Two gears of a robot arm turn side by side on one fixed shaft between two upright aluminium plates. One gear moves the upper arm, the other the elbow crank.

- Datum: inner face of the far plate. The near plate's inner face is at 107 mm. Both plates are 6 mm thick with a 12 mm hole.
- Four sealed ball bearings, 17 mm bore and 12 mm wide, start at 10, 31.3, 53.3 and 85 mm. Loose rings between them set the distances.
- Peak loads from the gears, in any direction: 2.2 kN at 91 mm and 1.4 kN at 16 mm. The crank's push rod adds 4 kN at 37 mm, balanced by 2.2 kN at 16 mm and 1.9 kN near 60 mm.
- The shaft must not turn or wander. It is fitted to the far plate first; the near plate is pushed on last, over the finished stack.
- Outdoors, slow swinging motion.
- One a year.

The bearings set 17 mm between the plates and the holes set 12 mm at the ends, so the shaft is a plain stepped one, turned between collet and centre.

Taken as a beam on the two plates, it bends most at 37 mm, where the push rod's load adds to the gears': about 73 Nm, or 150 MPa in a 17 mm section. 42CrMo4 carries that with a wide margin and keeps its seats when bearings are changed. It is oiled, since a coating would alter the fits.

The far end is 5.7 mm long in a 6 mm plate. A washer and an M8 screw in the end thread therefore pull the shaft's shoulder against the plate, and that clamp stops it turning. At the near end the shoulder stops 0.2 mm short of the plate, so the plate seats on its own base and not on the shaft. The near end stands 14 mm out of its plate.

The model, in CadQuery:

```python
"""Shoulder shaft. It lies along Z; z = 0 is 62 mm from the far plate's inner face, toward the near plate."""

import cadquery as cq

B6203 = (17, 40, 12, 24.4)
FAR_U, NEAR_U, CHEEK_T = -62, 45, 6  # inner faces of the turret plates
SHAFT_END_D = 12
SHAFT_STUB = 14
PITCH = {3: 0.5, 4: 0.7, 5: 0.8, 6: 1, 8: 1.25, 10: 1.5}  # ISO coarse threads
END_THREAD_L = 20


def turned(diameter, start, end, sharp, edge=0.5):
    """Cylinder along Z from start to end, the edges of its sharp end faces chamfered."""
    return (
        cq.Workplane("XY", origin=(0, 0, start))
        .circle(diameter / 2)
        .extrude(end - start)
        .faces(sharp)
        .edges()
        .chamfer(edge)
    )


def blind_thread(body, face, size, depth):
    body = body.faces(face).workplane(origin=(0, 0, 0)).hole(size, depth)
    return body.faces(face).workplane(origin=(0, 0, 0)).hole(size - PITCH[size], depth + 3 * PITCH[size])


SHAFT_START = FAR_U - CHEEK_T + 0.3

shaft = (
    turned(B6203[0], FAR_U, NEAR_U - 0.2, "|Z")
    .union(turned(SHAFT_END_D - 0.02, SHAFT_START, FAR_U, "<Z"))
    .union(turned(SHAFT_END_D - 0.02, NEAR_U - 0.2, NEAR_U + CHEEK_T + SHAFT_STUB, ">Z"))
)
shaft = blind_thread(shaft, "<Z", 8, END_THREAD_L)

result = shaft
```
